The arm joins a robot's drive wheel, its gearbox and a caster, and rocks ±4° on a pivot. Origin: wheel axis at the gearbox's flange face.

- Gearbox: 40 spigot, four M5 on a 52 circle, screwed from the wheel side.
- Wheel bearing carrier, opposite side: 64 spigot 13 deep, four M6 on a 76 circle.
- Tyre: its inner face is 29.5 from the flange face.
- Pivot, 120 behind: two flanged bushes, 23 outside, 10 long.
- Caster plate: lies flat 25 above the axis, two M8 at 64 and 141 behind.
- Rubber buffers, 20 in diameter, 85 ahead: faces 26 above and below the axis. They end the swing.

Jolts included, the wheel pushes up with 1.09 kN, 52 from the flange face. The gearbox peaks at 50 N m. Left and right arms are needed, 400 a year together.

Three bores must stay parallel and in place, so the arm is milled from 6061 plate and all three seats are bored in one set-up.

Thickness is 25. That takes both 10 mm bushes with 5 between them, and a 6 mm web for the gearbox with a 19 deep carrier seat beside it, and leaves 4.5 to the tyre.

The heel is 50 high, so that its top meets the caster plate. It has M8 threads above and below. That makes the arm symmetric about its long axis, and turned over it serves the other side. Ahead of the hub a toe 22 high leaves 15 to each buffer, which it meets at 4°.

Even if the arm took the whole moment at the pivot bore, the gearbox's torque included, (1,090 N x 120 mm + 50,000 N mm) over 25 x (50³ - 23³)/(6 x 50) mm³ would be 19 MPa. The wheel's push, 39.5 from the arm's middle, also twists the solid heel: 1,090 N x 39.5 mm over 0.246 x 50 x 25² mm³ is 6 MPa of shear. The seats set the size, not strength.

The part in FreeCAD (millimetres):

```python
"""Drive arm."""

import math
import FreeCAD as App
import Part
from FreeCAD import Vector

CLEAR = {3: 3.4, 4: 4.5, 5: 5.5, 6: 6.6, 8: 9}  # clearance holes
PITCH = {3: 0.5, 4: 0.7, 5: 0.8, 6: 1, 8: 1.25}
LEAD_IN = 0.5
CASTER_H = 100
WHEEL_D = 150
AXLE_Z = WHEEL_D / 2
PIVOT_Y = -120
ARM_T = 25
ARM_HUB_R = 46
ARM_WEB = 6
TOE_END = 100
TOE_H = 22
TOE_FILLET = 25
HEEL_END, HEEL_H, HEEL_FILLET, HEEL_THREAD = -151, 2 * (CASTER_H - AXLE_Z), 10, 18
TAIL_SCREW_Y = (-141, -64)
BUSH_OD = 23
REDUCER_PILOT = 40
REDUCER_PCD = 52
CARRIER_PILOT = 64
CARRIER_PCD = 76
CARRIER_THREAD = 16
UP = Vector(0, 0, 1)
SIDES = (-1, 1)


def holes(d, spots=((0, 0),), z=(-1000, 1000)):
    """Round cutters between two heights."""
    return [Part.makeCylinder(d / 2, z[1] - z[0], Vector(x, y, z[0])) for x, y in spots]


def circle_of(d, count, start=0):
    turns = [math.radians(start + 360 * k / count) for k in range(count)]
    return [(d / 2 * math.cos(a), d / 2 * math.sin(a)) for a in turns]


def tapped(d, deep, point, way):
    """A blind thread and its core hole, three pitches deeper, with the drill's point.
    The hole opens at a point of a face that looks along way."""
    core, floor = core_of(d), deep + 3 * PITCH[d]
    return [
        Part.makeCylinder(d / 2, deep, point, -way),
        Part.makeCylinder(core / 2, floor, point, -way),
        Part.makeCone(core / 2, 0, 0.3 * core, point - way * floor, -way),
    ]


def core_of(d):
    return round(d - PITCH[d] + 0.001, 1)


def flank(end, height, r, side):
    """The points of one flank from the hub to the end: fillet, straight, rounded corner."""
    way, h, corner_r = math.copysign(1, end), height / 2, 3
    reach = ARM_HUB_R + r
    centre = Vector(way * math.sqrt(reach**2 - (h + r)**2), side * (h + r), 0)
    on_hub = centre * (ARM_HUB_R / reach)
    on_flank = Vector(centre.x, side * h, 0)
    fillet_middle = centre + (on_hub + on_flank - centre * 2).normalize() * r

    corner = Vector(end - way * corner_r, side * (h - corner_r), 0)
    flank_end = Vector(corner.x, side * h, 0)
    corner_middle = corner + Vector(way, side, 0).normalize() * corner_r
    corner_end = Vector(end, corner.y, 0)
    return [on_hub, fillet_middle, on_flank, flank_end, corner_middle, corner_end]


def arm_outline():
    toe = (TOE_END, TOE_H, TOE_FILLET)
    heel = (HEEL_END, HEEL_H, HEEL_FILLET)
    # counterclockwise, from the hub along the toe and back, then along the heel and back
    flanks = [flank(*toe, -1), flank(*toe, 1)[::-1], flank(*heel, 1), flank(*heel, -1)[::-1]]
    hub_top, hub_bottom = Vector(0, ARM_HUB_R, 0), Vector(0, -ARM_HUB_R, 0)
    joints = [
        Part.LineSegment(flanks[0][-1], flanks[1][0]),
        Part.Arc(flanks[1][-1], hub_top, flanks[2][0]),
        Part.LineSegment(flanks[2][-1], flanks[3][0]),
        Part.Arc(flanks[3][-1], hub_bottom, flanks[0][0]),
    ]
    curves = []
    for p, joint in zip(flanks, joints):
        curves += [Part.Arc(p[0], p[1], p[2]), Part.LineSegment(p[2], p[3]), Part.Arc(p[3], p[4], p[5]), joint]
    return Part.Face(Part.Wire([c.toShape() for c in curves]))


CARRIER_HOLES, REDUCER_HOLES = circle_of(CARRIER_PCD, 4, 45), circle_of(REDUCER_PCD, 4, 45)
HEEL_HOLES = [(Vector(y, side * HEEL_H / 2, ARM_T / 2), Vector(0, side, 0)) for side in SIDES for y in TAIL_SCREW_Y]


def make_drive_arm():
    """Symmetric about its long axis, so that it serves left and right.
    It lies flat: x points ahead, z from the gearbox to the wheel, and y up on the right arm, down on the left."""
    arm = arm_outline().extrude(UP * ARM_T)

    # pilots of the reducer and the carrier, with their lead-ins
    arm = arm.cut([
        Part.makeCone(REDUCER_PILOT / 2 + LEAD_IN, REDUCER_PILOT / 2, LEAD_IN),
        *holes(REDUCER_PILOT, z=(LEAD_IN, ARM_WEB)),
        *holes(CARRIER_PILOT, z=(ARM_WEB, ARM_T - LEAD_IN)),
        Part.makeCone(CARRIER_PILOT / 2, CARRIER_PILOT / 2 + LEAD_IN, LEAD_IN, Vector(0, 0, ARM_T - LEAD_IN)),
    ])

    # bush bore, chamfered at both ends
    arm = arm.cut([
        Part.makeCone(BUSH_OD / 2 + LEAD_IN, BUSH_OD / 2, LEAD_IN, Vector(PIVOT_Y, 0, 0)),
        *holes(BUSH_OD, [(PIVOT_Y, 0)], (LEAD_IN, ARM_T - LEAD_IN)),
        Part.makeCone(BUSH_OD / 2, BUSH_OD / 2 + LEAD_IN, LEAD_IN, Vector(PIVOT_Y, 0, ARM_T - LEAD_IN)),
    ])

    arm = arm.cut(holes(CLEAR[5], REDUCER_HOLES))
    for x, y in CARRIER_HOLES:
        arm = arm.cut(tapped(6, CARRIER_THREAD, Vector(x, y, ARM_T), UP))
    for point, way in HEEL_HOLES:
        arm = arm.cut(tapped(8, HEEL_THREAD, point, way))
    return arm.removeSplitter()


result = make_drive_arm()
Part.show(result)
```
